A removable side panel meets a fixed cover wall edge to edge, and both must lie flush. This part holds the panel's upper corner from behind. Datum: the cover wall's edge, at the height of the panel screw.

- Both sheets are 1.5 mm thick, with a 0.8 mm seam between them.
- The M5 panel screw comes from outside, 6 mm beyond the datum on the panel's side. Nobody can reach behind it to hold a nut.
- On the cover's side an antenna insert, 6.3 mm in diameter, sits 20.5 mm from the datum and 17 mm higher.
- The load is a panel of under 1 kg and the screw's tightening.
- The panel comes off for each wheel change.
- 1,200 a year, indoors.

Because the two sheets are equally thick, a flat piece fixed behind the cover wall brings the panel flush by itself. No joggle or bend is needed. I laser-cut it from 1.5 mm DC01 and spot weld it to the wall's inner face.

It measures 32 × 21 mm. Of the length, 18 mm lies on the cover wall for the welds and 14 mm stands out behind the panel.

The 6.4 mm hole takes an M5 clinch nut, so the screw can be worked from outside and the nut cannot be lost. The hole is 8 mm from the free end, which leaves 3.6 mm of sheet beyond the nut's 8.7 mm body.

The height leaves 3.3 mm below the antenna's insert. The corners have a 2 mm radius.

The model, in CadQuery:

```python
"""Panel tab.

The origin is on the panel screw's axis; the cover wall's edge is at x = 6, with the wall beyond it. The face z = 0 lies against both sheets.
"""

import cadquery as cq

SKIN_T = 1.5
TAB_L, TAB_H, TAB_EDGE = 32, 21, 8  # panel tab
CLINCH = {3: (4.2, 6.3, 1.5), 4: (5.4, 7.9, 2), 5: (6.4, 8.7, 2)}  # hole, body, height

tab = (
    cq.Workplane("XY")
    .center(TAB_L / 2 - TAB_EDGE, 0)
    .rect(TAB_L, TAB_H)
    .extrude(-SKIN_T)
    .edges("|Z")
    .fillet(2)
    .cut(cq.Workplane("XY").circle(CLINCH[5][0] / 2).extrude(-SKIN_T))
)

result = tab
```
